- The face to which users bolt their tools on a small robot, to ISO 9409-1-31.5-4-M5: four M5 on a 31.5 mm circle, 40 mm outside, a 20 H7 recess 6 mm deep, a 5 H7 pin hole midway between two threads.
- Datum: the tool face. The last reducer's output face lies 9 mm behind it, 38 mm across, with a 12 mm centring bore 3 mm deep.
- A 3 mm pin stands 3 mm out of the output, 8 mm from the axis and square to the direction of the tool's pin hole.
- Nothing but the tool's pin may stand above the tool face.
- Load: 4 kg of tool, and up to 12 N m about the axis.
- Tools are changed often, and the face stays bare.
- 1,500 a year.

A bare face that is handled at every tool change should not rust or lose a coating, so the flange is turned from free-cutting 303 stainless and passivated. Outside and recess are turned to the standard, and an 11.98 mm spigot, 2 mm long, centres it in the reducer.

The fixing screws must share the face with the tool's threads. Six M3 go on a 30 mm circle, in pairs that fill three of the four gaps between the M5 threads; the pin hole has the fourth. Their heads sink 4 mm, 1 mm below the face, and leave 5 mm of metal underneath. With about 2 kN each, friction holds 6 × 2,000 × 0.15 × 0.015 = 27 N m, against 12.

The 3 mm pin therefore only sets the angle. It slips into a 3.03 mm hole in the floor of the recess. An 8 mm hole runs through the middle.

CAD program (build123d, mm):

```python
"""Tool flange."""

import math
from collections import namedtuple
from build123d import *

EDGE = 0.3  # broken edge of turned pieces
LEAD_IN = 0.5  # chamfer at the mouth of a seat
PITCH = {2.5: 0.45, 3: 0.5, 4: 0.7, 5: 0.8, 6: 1, 8: 1.25, 10: 1.5}
CLEAR = {2.5: 2.9, 3: 3.4, 4: 4.5, 5: 5.5, 6: 6.6}
HEAD = {2.5: 4.5, 3: 5.5, 4: 7, 5: 8.5, 6: 10, 8: 13}
Cut = namedtuple("Cut", "kind on size depth")  # a machined feature below the plane "on", whose z points at the tool
Turned = namedtuple("Turned", "outside inside")  # steps (diameter, from, to) along z


def polar(radius, angle, centre=(0, 0)):
    return centre[0] + radius * math.cos(math.radians(angle)), centre[1] + radius * math.sin(math.radians(angle))


def circle_of(diameter, count, start=0):
    angles = count if isinstance(count, tuple) else [start + 360 * k / count for k in range(count)]
    return [polar(diameter / 2, a) for a in angles]


def spots(on, points, lift=0):
    return [Plane(origin=on.from_local_coords((x, y, lift)), x_dir=on.x_dir, z_dir=on.z_dir) for x, y in points]


def winding(points):
    return math.copysign(1, sum(a[0] * b[1] - a[1] * b[0] for a, b in zip(points, points[1:] + points[:1])))


def rim(arcs, inset=0):
    """The face inside a chain of arcs and their common tangents."""
    arcs = [(Vector(x, y), r - inset) for x, y, r in arcs[:: int(winding(arcs))]]
    normals = []
    for (a, ra), (b, rb) in zip(arcs, arcs[1:] + arcs[:1]):
        normals.append(math.degrees(math.atan2((b - a).Y, (b - a).X) - math.acos((ra - rb) / (b - a).length)))
    edges = []
    for k, (centre, r) in enumerate(arcs):
        start, end = normals[k - 1], normals[k]
        sweep = (end - start) % 360 if r > 0 else -((start - end) % 360)
        following, next_r = arcs[(k + 1) % len(arcs)]
        edges.append(Edge.make_three_point_arc(*(centre + polar(r, a) for a in (start, start + sweep / 2, end))))
        edges.append(Edge.make_line(centre + polar(r, end), following + polar(next_r, end)))
    return Face(Wire(edges))


def prism(arcs, z0, z1, on=Plane.XY, inset=0):
    return Solid.extrude(on.offset(z0) * rim(arcs, inset), on.z_dir * (z1 - z0))


def rod(d, z0, z1, on=Plane.XY):
    return Solid.make_cylinder(d / 2, abs(z1 - z0), on.offset(min(z0, z1)))


def block(x0, x1, y0, y1, z0, z1):
    return Solid.make_box(abs(x1 - x0), abs(y1 - y0), abs(z1 - z0), Plane((min(x0, x1), min(y0, y1), min(z0, z1))))


def contour(steps, outward=1):
    """Points (radius, z) along turned steps, with each standing edge broken; a low step is all chamfer."""
    points = []
    for k, (d, z0, z1) in enumerate(steps):
        before, after = (outward * (d - steps[n][0]) / 2 if 0 <= n < len(steps) else d for n in (k - 1, k + 1))
        first, last = (EDGE if rise > 2 * EDGE else max(rise, 0) for rise in (before, after))
        points += [(d / 2 - outward * first, z0), (d / 2, z0 + max(first, EDGE))] if first else [(d / 2, z0)]
        points += [(d / 2, z1 - max(last, EDGE)), (d / 2 - outward * last, z1)] if last else [(d / 2, z1)]
    return [p for p, q in zip(points, [(0, 0), *points]) if math.dist(p, q) > 1e-6]


def half_section(piece):
    outside = contour(piece.outside)
    inside = contour(piece.inside, -1) if piece.inside else [(0, outside[0][1]), (0, outside[-1][1])]
    return Face(Wire.make_polygon([(r, 0, z) for r, z in outside + inside[::-1]]))


def holes(kind, planes, size, depth):
    return [Cut(kind, on, size, depth) for on in planes]


def counterbored(planes, m, sunk, depth):
    return holes("drill", planes, CLEAR[m], depth) + holes("sink", planes, HEAD[m] + (1 if m > 3 else 0.5), sunk)


def cutter(cut):
    kind, on, size, depth = cut
    if kind == "face":
        return [on.location * block(*size, -depth, 0)]
    if kind in ("pocket", "keyway"):
        return [prism(size, -depth, 0, on)]
    if kind == "disc":  # a face that a disc cutter reaches through a smaller hole: the two diameters
        return [rod(size[0], -depth, 0, on)]
    if kind == "arc":
        radius, start, end, width = size
        with BuildSketch() as slot:
            SlotArc(Edge.make_three_point_arc(*(polar(radius, a) for a in (start, (start + end) / 2, end))), width)
        return [Solid.extrude(on * slot.face(), on.z_dir * -depth)]
    r = size / 2
    if kind == "tap":
        core, drilled = (size - PITCH[size]) / 2, depth + 2 * PITCH[size]
        side = [(r, 0), (r, -depth), (core, -depth), (core, -drilled), (0, -drilled - core * math.tan(math.radians(20)))]
    elif kind == "ream":
        side = [(r, 0), (r, -depth), (r - 0.1, -depth), (r - 0.1, -depth - 1), (0, -depth - 1 - (r - 0.1) * math.tan(math.radians(20)))]
    elif kind == "drill":
        side = [(r, 0), (r, -depth), (0, -depth - r * math.tan(math.radians(20)))]
    elif kind == "countersink":
        side = [(r, 0), (0, -r)]
    elif kind in ("seat", "roughed"):  # a roughed seat is finished by a line bore from the far side
        side = [(r + LEAD_IN, 0), (r, -LEAD_IN), (r, -depth), (0, -depth)]
    else:
        side = [(r, 0), (r, -depth), (0, -depth)]
    return [on.location * Solid.revolve(Face(Wire.make_polygon([(x, 0, z) for x, z in [(0, 0), *side]])), 360, Axis.Z)]


def machine(cuts):
    """Takes machined features out of the part that is being built; like holes go as one pattern."""
    patterns = {}
    for cut in cuts:
        patterns.setdefault((cut.kind, str(cut.size)), []).extend(cutter(cut))
    for tools in patterns.values():
        add(tools, mode=Mode.SUBTRACT)


DOWEL_PLAY = 0.03
FLANGE_T, FLANGE_SCREWS = 9, circle_of(30, (75.5, 104.5, 165.5, 194.5, 255.5, 284.5))
FLANGE_DOWEL = (0, 8)
TOOL_SCREWS, TOOL_PIN = circle_of(31.5, 4, 45), [(15.75, 0)]  # ISO 9409-1-31.5-4-M5
TOOL_FLANGE = Turned([(11.98, -FLANGE_T - 2, -FLANGE_T), (39.98, -FLANGE_T, 0)], [(8, -FLANGE_T - 2, -6), (20, -6, 0)])
TOOL_FLANGE_CUTS = [
    *holes("tap", spots(Plane.XY, TOOL_SCREWS), 5, FLANGE_T + 2),
    *holes("ream", spots(Plane.XY, TOOL_PIN), 5, FLANGE_T + 1),
    *holes("ream", spots(Plane.XY, [FLANGE_DOWEL], -6), 3 + DOWEL_PLAY, 4),
    *counterbored(spots(Plane.XY, FLANGE_SCREWS), 3, 4, FLANGE_T + 1),
]
steps = TOOL_FLANGE
cuts = TOOL_FLANGE_CUTS

with BuildPart() as piece:
    revolve(half_section(steps), Axis.Z)
    machine(cuts)

result = piece.part
```
